The foot of a crawler's lifting arm slides along a single rod above the deck. At the front the rod screws into an M8 hole in a gearbox housing. At the rear it rests in a 12 mm bore, from 398 to 413 mm behind the housing's face, under an M5 set screw. The slider has two 12 mm polymer bushes, 71 mm apart, each behind a rubber wiper. At worst, with the arm folded and the camera knocked, the bushes press 510 N down at 316 mm and 640 N up at 387 mm. Gritty sewage dries on the rod between jobs. 100 a year are needed, and fitters must be able to change one with spanners.

Taken as a beam on its two ends, the rod gets 87 N at the front support. The bending at the first bush is then 87 × 0.316 = 27.5 N m. In 12 mm round that is about 160 MPa, which 303 stainless carries.

Grit is the harder duty. The sliding length is ground to 11.98 mm and hard-chromed, so the wipers and polymer bushes run on a smooth, hard face.

The front end is turned down to an M8 thread with a 6.2 mm relief behind it, so the full shoulder seats on the housing. Two flats, 10 mm across, lie 5 to 13 mm from that shoulder for a spanner, well ahead of where the bushes run. The rear end is plain, 414 mm from the shoulder, and is held by the set screw, so the rod's length needs no close tolerance.

CAD program (CadQuery, mm):

```python
"""Guide rod."""

import cadquery as cq

SLIP = 0.02
HULL_Y = 289
LIFT_Y = -248
TAIL_END = 122
ROD_D = 12

ROD_FROM = LIFT_Y + TAIL_END
ROD_L = HULL_Y - 1 - ROD_FROM


def make_guide_rod():
    rod = (
        cq.Workplane("XY")
        .circle((ROD_D - SLIP) / 2)
        .extrude(ROD_L)
        .faces("<Z")
        .workplane()
        .circle(6.2 / 2)
        .extrude(2.5)
        .faces("<Z")
        .workplane()
        .circle(8 / 2)
        .extrude(12 - 2.5)
        .faces("<Z or >Z")
        .edges()
        .chamfer(0.8)
    )
    # spanner flats
    flats = (
        cq.Workplane("XY", origin=(0, 0, 5))
        .pushPoints([(s * (5 + ROD_D) / 2, 0) for s in (1, -1)])
        .rect(ROD_D - 5, 2 * ROD_D)
        .extrude(13 - 5)
    )
    return rod.cut(flats)


result = make_guide_rod()
```
